- Supports the right-hand end of a corner cabinet for a television, where its angled side meets the room's wall. Seen from the room.
- Datum: floor z = 0; x = 0 where the side's lower rail ends, running toward the wall; y = 0 at that rail's outer face, running into the cabinet.
- Lower rail: y 0 to 22, z 76 to 138. Its tenon, at y 6 to 12 and z 95 to 126, reaches x = 18.
- Solid side panel above it: edge at y 6 to 11.7, up to z 705, reaching x = 9 and moving 2 each way.
- Upper rail: laps the leg's inner face at y 22 to 41, z 635 to 705, and ends at x 32.
- Wall panel: 6 thick, x 32 to 38, from y 3 inward, z 76 to 705, square corners.
- Cabinet top at z 705, its edge at y −51. Wall at x 49. Floor glide 3 thick.
- Load: 450 N down, from half a 60 kg set and a share of the cabinet.
- One per cabinet, 120 a year.

Oak, 38 thick, brings the leg flush with the wall panel and 11 mm clear of the wall. Its inner face is straight, to take the upper rail and to give the shop a flat side to hold by. The outer face slopes: the leg is 48 wide at the top, which leaves 25 of the cabinet top overhanging, and 82 at the floor. The spreading foot is for looks, and stands 9 beyond the top's edge.

The lower rail gets a mortise 19 deep. A groove 12 deep runs on from it to the top and leaves the panel 3 mm of room.

The wall panel sits in a rebate 6 deep and 19 wide. The router leaves an 11 mm radius at its lower end, so the rebate starts 11 below the panel and the panel's square corner clears the curve. Behind the mortise 13 mm of wood is left to the rebate. Screw pilots for the panel and the upper rail are drilled in the same job.

CAD program (FreeCAD, mm):

```python
"""Right outer leg."""

import FreeCAD as App
import Part
from FreeCAD import Vector

BOARD, PLY, THIN_PLY = 19, 18, 6
EASE = 2  # radius of the edges that a hand meets
FIT = 0.2  # glue play
TENON_T = 6
MORTISE_D = 19
GROOVE_W, GROOVE_D = TENON_T + FIT, 12  # for the side panel; the mortise is as wide
HEIGHT = 730
TOP_T = 25
CASE_H = HEIGHT - TOP_T
GLIDE_T = 3
NAIL_PILOT = (1.4, 19)
OUTER_FOOT = (19, -35)
BOTTOM_Z = 94
SIDE_RAIL_T = 22
SIDE_RAIL_H = 62
SIDE_TENON_Z = 19  # above the rail's lower edge
SIDE_PANEL_SET = 6
SIDE_GROOVE_Y = SIDE_PANEL_SET + TENON_T / 2
OUTER_LEG_T, OUTER_LEG_TOP, OUTER_LEG_FOOT = 38, 48, 82
UPPER_RAIL_H = 70
FLOOR_GAP = BOTTOM_Z - PLY
SIDE_GROOVE_Z = FLOOR_GAP + SIDE_RAIL_H - GROOVE_D
UPPER_RAIL_Z = CASE_H - UPPER_RAIL_H / 2
WALL_REBATE_W = 19
WALL_REBATE_R = 11
WALL_START = SIDE_RAIL_T - WALL_REBATE_W
CASE_SCREW = (4, 40)
PANEL_SCREW = (3.5, 20)
SIDE_SCREW_Z = (UPPER_RAIL_Z - 20, UPPER_RAIL_Z + 20)
EDGE_SCREW_Z, WALL_SCREW_EDGE = (150, 310, 470, 625), 10


def mortise(low, high, depth):
    """A routed slot with round ends, for a tenon between those heights."""
    r = GROOVE_W / 2
    front, back = SIDE_GROOVE_Y - r, SIDE_GROOVE_Y + r
    outline = [
        Part.LineSegment(Vector(0, back, low), Vector(0, back, high)),
        Part.Arc(Vector(0, back, high), Vector(0, SIDE_GROOVE_Y, high + r), Vector(0, front, high)),
        Part.LineSegment(Vector(0, front, high), Vector(0, front, low)),
        Part.Arc(Vector(0, front, low), Vector(0, SIDE_GROOVE_Y, low - r), Vector(0, back, low)),
    ]
    wire = Part.Wire([curve.toShape() for curve in outline])
    return Part.Face(wire).extrude(Vector(depth, 0, 0))


def pilots(places, direction, screw, through):
    """Pilot holes for screws that first pass through a piece of that thickness."""
    radius = round(0.7 * screw[0], 1) / 2
    return [Part.makeCylinder(radius, screw[1] - through + 1, place, direction) for place in places]


def side_joints(leg):
    """A leg's mortise for the side rail, and above it the groove for the side panel."""
    for low, high, depth in ((FLOOR_GAP + SIDE_TENON_Z, SIDE_GROOVE_Z, MORTISE_D), (SIDE_GROOVE_Z, CASE_H, GROOVE_D)):
        leg = leg.cut(mortise(low, high, depth))
    return leg


profile = Part.makePolygon([
    Vector(0, SIDE_RAIL_T, GLIDE_T),
    Vector(0, SIDE_RAIL_T, CASE_H),
    Vector(0, SIDE_RAIL_T - OUTER_LEG_TOP, CASE_H),
    Vector(0, SIDE_RAIL_T - OUTER_LEG_FOOT, GLIDE_T),
    Vector(0, SIDE_RAIL_T, GLIDE_T),
])
leg = Part.Face(profile).extrude(Vector(OUTER_LEG_T, 0, 0))
sloping_edges = [e for e in leg.Edges if e.BoundBox.YLength > 1 and e.BoundBox.ZLength > 1]
leg = leg.makeFillet(EASE, sloping_edges)
leg = side_joints(leg)

wall_rebate = Part.makeBox(
    THIN_PLY, OUTER_LEG_TOP, CASE_H,
    Vector(OUTER_LEG_T - THIN_PLY, WALL_START, FLOOR_GAP - WALL_REBATE_R),
)
corner_edges = [e for e in wall_rebate.Edges if e.BoundBox.XLength > 1]
wall_rebate = wall_rebate.makeFillet(WALL_REBATE_R, corner_edges)

panel_places = [Vector(OUTER_LEG_T - THIN_PLY, WALL_START + WALL_SCREW_EDGE, z) for z in EDGE_SCREW_Z]
case_places = [Vector(OUTER_LEG_T / 2, SIDE_RAIL_T, z) for z in SIDE_SCREW_Z]
glide_hole = Part.makeCylinder(NAIL_PILOT[0] / 2, NAIL_PILOT[1], Vector(*OUTER_FOOT, GLIDE_T))

result = leg.cut(wall_rebate)
for hole in (
    pilots(panel_places, Vector(-1, 0, 0), PANEL_SCREW, THIN_PLY)
    + pilots(case_places, Vector(0, -1, 0), CASE_SCREW, BOARD)
    + [glide_hole]
):
    result = result.cut(hole)
result = result.removeSplitter()
Part.show(result)
```
